A centrifuge's lid must stay locked without power, which takes a sprung catch, 1,000 a year, that hooks the lid's striker as it comes down. From the pivot, a 4.2 mm post with 3.3 mm of length free beyond a washer, the striker's 2 mm plate is centred 2 mm to the left, and the sill of its eye, 9 mm wide and 13 mm high, lies 21 mm up; a solenoid with 6 mm stroke pushes to the right from 9 mm left, 25 mm down and 8 mm ahead of the washer; a 6 mm spring pushes to the left, 16 mm down and 11 mm ahead, from a seat 11 mm right; a release screwdriver arrives from the left 14 mm down and 7 mm ahead; and a switch lever ends 39 mm down, 3 mm left. A tug on the locked lid lifts the striker with 33 N, and acid may drip here.

The spring locks and the solenoid only frees, so a power cut leaves the lid shut. The striker pulls up on a line 2 mm left of the pivot, which turns the nose further into the eye.

The nose reaches 2 mm past the striker, so it must go back 4 mm to let go. The solenoid moves it about 6 mm. Its underside lies 2 mm above the eye's sill, so it snaps in without load. Above it a ramp, 35° from the striker's path, lets the closing lid push the pawl aside.

The pawl is laser cut from 3 mm stainless steel, which leaves 0.3 mm of play on the post. The neck beside the eye is 8 mm wide and 9 mm off the pull: 33 × 9 / (3 × 8² / 6) + 33 / 24 = 11 MPa.

One bend makes a paddle on which spring, solenoid and screwdriver all push. The tail runs 43 mm down to press the switch that reports the lock home.

The model, in CadQuery:

```python
"""Latch pawl. About its pivot. The striker rides down the ramp and the nose snaps into its eye."""

import math

import cadquery as cq

PAWL_T = 3  # sheet; every bend's inner radius is one thickness
PAWL_TAIL, PAWL_NOSE = (-3, 4.5, -43), (1, 23)  # from the pivot: the tail's edges and end; the nose's tip and underside


def flange(edge, width, length, t):
    """A bend and its leg. edge: the middle of the sheet's edge, on the inner face; the sheet bends from -X to -Y."""
    c = math.sqrt(0.5)
    return (
        cq.Workplane("XY", origin=edge)
        .moveTo(0, t)
        .threePointArc((-2 * t * c, -t + 2 * t * c), (-2 * t, -t))
        .lineTo(-2 * t, -t - length)
        .lineTo(-t, -t - length)
        .lineTo(-t, -t)
        .threePointArc((-t * c, -t + t * c), (0, 0))
        .close()
        .extrude(width / 2, both=True)
    )


(left, right, low), (tip, under), throat = PAWL_TAIL, PAWL_NOSE, -7
outline = [
    (left, low), (right, low), (right, 4), (throat, 9), (throat, under), (tip, under), (tip, under + 1.5),
    (throat, under + 13), (-15, under + 13), (-15, 6), (left, -5),
]
pawl = (
    cq.Workplane("XZ")
    .polyline(outline)
    .close()
    .extrude(PAWL_T)
    .edges("|Y")
    .filter(lambda e: e.Center().x < tip - 1 and e.Center().z > 0 or e.Center().z < low + 1)
    .fillet(1.5)
)
pawl = pawl.cut(cq.Workplane("XZ").circle(2.2).extrude(PAWL_T))
pawl = pawl.union(flange((left, -PAWL_T, -20), 24, 11, PAWL_T))

result = pawl
```
